A stepper drives a belt pulley through one pair of spur gears, at half speed. This part is the larger gear and joins it to the pulley. Heights are from the underside of the lower bearing.

- Pinion: module 1, 17 teeth, 20°, teeth thinned by 0.05 mm, between 13.5 and 23.5 mm height, at 25.5 mm centres.
- Pulley: aluminium, bore 16 mm, from 0.5 to 14.5 mm height, with no flange on top. Its belt is 12 mm wide, centred at 8 mm, and presses upward; it must not climb off or touch gear teeth.
- Bearings: two of 13 mm outside diameter, filling the height from 0 to 16 mm with their spacer. A 9 mm washer and a screw clamp their inner rings from above.
- Housing ceiling at 21 mm.
- Torque 2.5 N m at stall, 250 rpm running.
- No grinding is available.
- 1,000 a year.

Half speed from 17 teeth means 34, so the gear is 36 mm across. It is made in C45: sleeve, flange and bearing seat are turned in one chucking, which keeps them concentric, and the teeth are then hobbed with the gear held on that seat.

At stall each tooth takes 2.5 / 0.017 = 150 N. Over the 5.5 mm face that is 150 / (5.5 × 0.37) = 74 MPa, low for this steel.

The sleeve is 16.05 mm, knurled, and presses into the pulley. Its wall is only 1.5 mm, so pressing closes the bore. The seat is therefore 13.025 mm, and the bearings are bonded in, which keeps their running play.

The gear's underside serves as the pulley's missing flange: flat to 28 mm across, then flared to 31 mm over 0.5 mm of height. That lifts the teeth clear of the belt's edge. An 11.5 mm hole passes the washer and screw, and the top is recessed 3.5 mm.

The model, in CadQuery:

```python
"""Drive gear."""

import math
import cadquery as cq

EDGE_BREAK = 0.3
WHEEL_FACE = 13
FLANGE_D = 28
MODULE = 1
GEAR_TEETH = 34
PRESSURE_ANGLE = math.radians(20)
GEAR_BACKLASH = 0
BEARING_D = 13
RING_PLAY = 0.025  # the outer rings are bonded in an F7 seat, which closes as the pulley is pressed on
HUB_L = 16  # over both bearings of a wheel
SLEEVE_D, SLEEVE_PRESS, SLEEVE_L = 16, 0.05, (HUB_L + WHEEL_FACE) / 2  # knurled; the gear is the pulley's upper flange
FLARE_D, FLARE_H = 31, 0.5  # that flange is flared from its rim, so the gear's teeth stand clear of the belt's edge
TEETH_Z = SLEEVE_L + FLARE_H
GEAR_FACE = 5.5
GEAR_BORE = 11.5
GEAR_RECESS_D, GEAR_RECESS = 26, 3.5


def gear_blank(teeth, backlash):
    """Involute teeth, one of them on +x."""
    pitch_r = MODULE * teeth / 2
    base_r, root_r, tip_r = pitch_r * math.cos(PRESSURE_ANGLE), pitch_r - 1.25 * MODULE, pitch_r + MODULE

    def flank(radius, side):
        roll = math.acos(min(base_r / radius, 1))
        half = (math.pi * MODULE / 2 - backlash) / (2 * pitch_r) + math.tan(PRESSURE_ANGLE) - PRESSURE_ANGLE - math.tan(roll) + roll
        return radius * math.cos(half), side * radius * math.sin(half)

    lower, upper = [[flank(base_r + (tip_r - base_r) * k / 4, side) for k in range(5)] for side in (-1, 1)]
    tooth = (
        cq.Workplane("XY", origin=(0, 0, TEETH_Z))
        .moveTo(*flank(root_r - MODULE, -1))
        .lineTo(*lower[0])
        .spline(lower[1:], includeCurrent=True)
        .threePointArc((tip_r, 0), upper[-1])
        .spline(upper[-2::-1], includeCurrent=True)
        .lineTo(*flank(root_r - MODULE, 1))
        .close()
        .extrude(GEAR_FACE)
        .val()
    )
    ring = cq.Workplane("XY").polarArray(0, 0, 360, teeth).eachpoint(lambda loc: tooth.moved(loc))
    return cq.Workplane("XY", origin=(0, 0, TEETH_Z)).circle(root_r).extrude(GEAR_FACE).union(ring)


flare = cq.Solid.makeCone(FLANGE_D / 2, FLARE_D / 2, FLARE_H, pnt=cq.Vector(0, 0, SLEEVE_L))

gear = (
    cq.Workplane("XY")
    .circle((SLEEVE_D + SLEEVE_PRESS) / 2)
    .extrude(SLEEVE_L)
    .union(cq.Workplane(obj=flare))
    .union(gear_blank(GEAR_TEETH, GEAR_BACKLASH))
    .faces("<Z")
    .workplane()
    .hole(BEARING_D + RING_PLAY, HUB_L)
    .faces("<Z")
    .edges()
    .chamfer(EDGE_BREAK)
    .faces(">Z")
    .workplane()
    .cboreHole(GEAR_BORE, GEAR_RECESS_D, GEAR_RECESS)
)

result = gear
```
